- Fixed axle on which the hand grip of a crank turns.
- Distances start at the crank arm's outer face. The arm is cast iron, 12.5 thick, with an M8 thread right through.
- Grip: phenolic, 48.5 long, bored 8 for its first 40, then recessed to 11. It must turn freely and stay clear of the arm.
- An M5 × 10 pan screw with a washer 10 across and 1 thick keeps the grip on.
- The hand pushes across the grip with up to 110 N, about 29 from the arm, in pulses at each turn.
- It must be tightened with a common spanner.
- Dry workshop, handled daily; 2,000 a year.

The grip stands 6 off the arm, so its middle is 30.25 out, a little more than the brief's 29. The hand's push is greatest in effect at the arm: 110 × 30.25 = 3.33 N m. There the thread relief leaves 6.4 of diameter, and the stress is 129 MPa. The relief has sharp corners and the load pulses with every turn, so the local peak may be double. I use tempered 42CrMo4, turned from bar and zinc plated.

The M8 end is 12 long and stays within the arm. A 10 mm shoulder seats on the arm's face. Its first 5 has flats 7 apart for the spanner; the last 1 is a full collar that keeps the grip 6 off the arm. A common 7 mm spanner is about 4 thick: flats of 3.5 would leave 0.5 too little room for it between arm and collar, and flats of 5 leave 1 to spare.

The journal is 7.8 in the grip's bore of 8, and 40.3 long for a bearing of 40. The washer therefore clamps on the spindle and leaves the grip 0.3 of end play. The tip is tapped M5, 10.5 deep, for 9 of screw.

CAD program (FreeCAD, mm):

```python
"""Grip spindle. Its origin is the shoulder that seats on the crank's arm."""

from math import radians, tan
import FreeCAD as App
import Part
from FreeCAD import Vector

TAP_DRILL = {5: 4.2, 6: 5, 8: 6.8}
DRILL_POINT = 118
PAN_M = 5
PAN_TAP_DEPTH, PAN_DRILL_DEPTH = 10.5, 12.5
GRIP_BORE = 8
GRIP_BEARING_L = 40
GRIP_PLAY = 0.3
SPINDLE_M = 8
SPINDLE_THREAD_L, SPINDLE_D, SPINDLE_EDGE = 12, GRIP_BORE - 0.2, 0.2
SPINDLE_RELIEF_D, SPINDLE_RELIEF_W = 6.4, 2
SPINDLE_NECK_L, SPINDLE_FLATS = 5, 7  # lets in a spanner 4 thick; the flats are drawn square to y, but lie at any angle once it is screwed home
SPINDLE_COLLAR_D, SPINDLE_COLLAR_L = 10, 1
GRIP_GAP = SPINDLE_NECK_L + SPINDLE_COLLAR_L
SPINDLE_L = GRIP_GAP + GRIP_BEARING_L + GRIP_PLAY


def half_section(points):
    """Half the section of a turned piece, through (radius, z)."""
    corners = [Vector(r, 0, z) for r, z in points]
    return Part.Face(Part.makePolygon(corners + corners[:1]))


def blind_thread(size, tap_depth, drill_depth):
    """The room of a blind tapped hole, from z = 0 down."""
    core = TAP_DRILL[size] / 2
    point = core / tan(radians(DRILL_POINT / 2))
    section = half_section([(0, 0), (size / 2, 0), (size / 2, -tap_depth), (core, -tap_depth),
                            (core, -drill_depth), (0, -drill_depth - point)])
    return section.revolve(Vector(0, 0, 0), Vector(0, 0, 1), 360)


thread, relief, collar, journal = (d / 2 for d in (SPINDLE_M, SPINDLE_RELIEF_D, SPINDLE_COLLAR_D, SPINDLE_D))
section = half_section([(0, -SPINDLE_THREAD_L), (relief, -SPINDLE_THREAD_L), (thread, thread - relief - SPINDLE_THREAD_L),
                        (thread, -SPINDLE_RELIEF_W), (relief, -SPINDLE_RELIEF_W), (relief, 0),
                        (collar, 0), (collar, GRIP_GAP), (journal, GRIP_GAP),
                        (journal, SPINDLE_L - SPINDLE_EDGE), (journal - SPINDLE_EDGE, SPINDLE_L), (0, SPINDLE_L)])
spindle = section.revolve(Vector(0, 0, 0), Vector(0, 0, 1), 360)

# Spanner flats
for y in (SPINDLE_FLATS / 2, -SPINDLE_FLATS / 2 - SPINDLE_COLLAR_D):
    spindle = spindle.cut(Part.makeBox(SPINDLE_COLLAR_D, SPINDLE_COLLAR_D, SPINDLE_NECK_L,
                                       Vector(-SPINDLE_COLLAR_D / 2, y, 0)))

pan_thread = blind_thread(PAN_M, PAN_TAP_DEPTH, PAN_DRILL_DEPTH)
spindle = spindle.cut(pan_thread.translated(Vector(0, 0, SPINDLE_L)))

result = spindle.removeSplitter()
Part.show(result)
```
